Behind the 26 magnets of an outer-rotor motor, a ring must close the magnetic circuit and pass the torque to an aluminium shell. The shell is 73.94 mm outside, with a bore of 69.98 to 70.01 mm. The magnets are arcs 5.8 mm wide and 20 mm long, centred along the ring, with their backs on a 65.9 mm circle and about 1.0 T at their faces; they are glued in. Two spacer rings of 65.95 mm diameter enter the ends, and their collars stand 22 mm apart. The joint must hold 2.0 N m from -20 to 115 °C, and the shell stands 170 °C for a short time. Plan for 2,000 a year.

The ring carries half of each magnet's flux: 5.8 x 1.0 / 2 over a wall of 2.05 mm gives 1.4 T, which plain S235 takes without an electrical grade. It is a sleeve turned inside and out in one chucking, so the magnets run true to the shell, then blackened against rust.

The fit is the real choice. Aluminium outgrows steel by 0.077 mm on this diameter between 20 and 115 °C, so I make the outside 70.10 to 70.13 mm. The least interference, 0.09 mm, keeps 0.013 mm when hot and holds about 9 N m. The greatest, 0.15 mm, still drops in at 170 °C, when the bore has grown by 0.25 mm. At -20 °C I estimate up to 214 MPa at the ring's ends, close to the 235 MPa yield, so the band can't move up.

The 66 mm bore leaves 0.05 mm of glue behind each magnet. Edges have 0.3 mm chamfers to lead the ring and spacers in.

The part in build123d (millimetres):

```python
"""Back iron."""

from build123d import *

EDGE = 0.3
SHELL_BORE = 70
SHRINK = 0.1
IRON_D, IRON_BORE, IRON_L = SHELL_BORE + SHRINK, 66, 22

with BuildPart() as iron:
    Cylinder(IRON_D / 2, IRON_L)
    Hole(IRON_BORE / 2)
    chamfer(iron.edges().filter_by(GeomType.CIRCLE), EDGE)

result = iron.part
```
